This is the lowest structural member of a quadcopter, 400 a year, used outdoors; a 10 kg load hangs from it on two loops of 15 mm webbing on the centreline, 98 N each at 2 g. From the craft's centre, x sideways and y aft in mm, four arm roots lie on it, each with an M4 bolt at (±32, ±36) and 4 mm spring pins at (±6, ±25.5) and (±23, ±7). A second plate clamps the roots from above and takes the same pins; a speed controller over its centre needs air from below. M3 screws pass at the corners of a 30.5 mm square about the centre, and of another about (0, 77) for a video transmitter that needs air from below. More M3 screws hold standoffs at (±18, ±35), (±19, -100) and (±13.5, 101), and two end fittings at (±6, -109.5) and (±12, 144). Two upright camera plates stand in it by tabs 9 x 2 mm at (±13, -91.5).

The load and all four arms meet here, so I mill the plate from 3 mm 7075-T6 and paint it. Lobes reach nearly 43 mm out under the arm bolts. Ahead of them the plate narrows to 35 mm, and aft to 43 mm, which still holds the transmitter's screws.

For the webbing I cut two pairs of slots, 20 x 4 mm, centred 49 mm ahead of and behind the middle. Each pair leaves a bridge 7 mm wide. With 98 N on a 20 mm bridge held at both ends, the moment is 98 x 20 / 8 = 245 N mm, or about 26 MPa. The edges of these four slots are rounded by 1 mm on both faces, so that they don't cut the webbing.

Pin holes are 4 mm, so the pins grip. Screw holes have 0.4 to 0.5 mm of clearance. The tab slots are 10.6 x 2.4 mm with round ends that clear the tabs' corners. An 18 x 20 mm window lets air reach the transmitter.

The part in build123d (millimetres):

```python
"""Bottom plate."""

from build123d import *

BOTTOM_T = 3
CHEEK_T = 2
M3_CLEAR = 3.4
M4_CLEAR = 4.5
STACK = 30.5  # the 30.5 mm M3 square of FPV boards
ARM_BOLT = (32, 36)
ROOT_PINS = ((6, 25.5), (23, 7))  # two spring pins locate each root and pass its shear into both plates
PIN_D = 4
MID_POST, NOSE_POST, TAIL_POST = (18, 35), (19, -100), (13.5, 101)
CENTRE_HOLE = 10  # drains the roots and lets air reach the speed controller
SLING_Y, SLING_SLOT, SLING_BRIDGE, SLING_ROUND = 49, (20, 4), 7, 1  # the load's bridle of 15 mm webbing loops over two rounded bridges in the bottom plate
LOBE = [(30, 0, 12), (33, 12, 30), (44, 36, 7), (33, 48, 7)]
BOTTOM_NOSE = [(12, -114, 6), (24, -104, 5), (24, -96, 3), (17.5, -90, 4), (17.5, -48, 4)]
BOTTOM_TAIL = [(21.5, 48, 4), (21.5, 148, 2), (8.5, 148, 2), (8.5, 134, 5)]
VTX_WINDOW = (18, 20)  # lets air reach the video transmitter
WINDOW_R = 4
NOSE_INSERT, TAIL_INSERT = (6, -109.5), (12, 144)
HOLDER_W = 24
TAB_Y = -91.5
TAB_L = 9
TAB_PLAY = 0.4
TAB_ROUND = 0.8
CHEEK_X = HOLDER_W / 2 + CHEEK_T / 2
ROTORS = [  # name, side, end, hand (1 is anticlockwise from above), blade angle
    ("front left", 1, -1, -1, 75), ("front right", -1, -1, 1, 101), ("rear right", -1, 1, -1, 18), ("rear left", 1, 1, 1, 38)]
VTX_Y = 77
QUADRANTS = [(side, end) for _, side, end, _, _ in ROTORS]


def four(x, y):
    return [(side * x, end * y) for side, end in QUADRANTS]


def pair(x, y):
    return [(x, y), (-x, y)]


def mirrored(half):
    """A whole outline from its half on the +x side."""
    return half + [(-x, y, r) for x, y, r in reversed(half) if x]


def outline(corners):
    """A face inside corners given as x, y, radius."""
    with BuildSketch(mode=Mode.PRIVATE) as sketch:
        with BuildLine():
            FilletPolyline([c[:2] for c in corners], radius=[c[2] for c in corners], close=True)
        make_face()
    return sketch.sketch


STACK_HOLES = four(STACK / 2, STACK / 2)
END_POSTS = pair(*NOSE_POST) + pair(*TAIL_POST)
VTX_HOLES = [(x, VTX_Y + y) for x, y in STACK_HOLES]
PIN_HOLES = [place for pin in ROOT_PINS for place in four(*pin)]
INSERTS = pair(*NOSE_INSERT) + pair(*TAIL_INSERT)
SLING_SLOTS = four((SLING_BRIDGE + SLING_SLOT[1]) / 2, SLING_Y)
TOP_HOLES = four(*MID_POST) + END_POSTS
TAB_SLOT = (TAB_L + 2 * TAB_ROUND, CHEEK_T + TAB_PLAY)  # the tab's corners stand just clear of the round ends
LOBES = [(x, -y, r) for x, y, r in reversed(LOBE[1:])] + LOBE

with BuildPart() as plate:
    with BuildSketch():
        add(outline(mirrored(BOTTOM_NOSE + LOBES + BOTTOM_TAIL)))
        Circle(CENTRE_HOLE / 2, mode=Mode.SUBTRACT)
        with Locations(four(*ARM_BOLT)):
            Circle(M4_CLEAR / 2, mode=Mode.SUBTRACT)
        with Locations(STACK_HOLES + TOP_HOLES + VTX_HOLES + INSERTS):
            Circle(M3_CLEAR / 2, mode=Mode.SUBTRACT)
        with Locations(PIN_HOLES):
            Circle(PIN_D / 2, mode=Mode.SUBTRACT)
        with Locations(pair(CHEEK_X, TAB_Y)):
            SlotOverall(*TAB_SLOT, rotation=90, mode=Mode.SUBTRACT)
        with Locations((0, VTX_Y)):
            RectangleRounded(*VTX_WINDOW, WINDOW_R, mode=Mode.SUBTRACT)
    extrude(amount=BOTTOM_T, dir=(0, 0, 1))
    with BuildSketch():
        with Locations(SLING_SLOTS):
            SlotOverall(*SLING_SLOT, rotation=90)
    extrude(amount=BOTTOM_T, mode=Mode.SUBTRACT)
    fillet(plate.edges(Select.LAST).filter_by(Plane.XY), SLING_ROUND)

result = plate.part
```
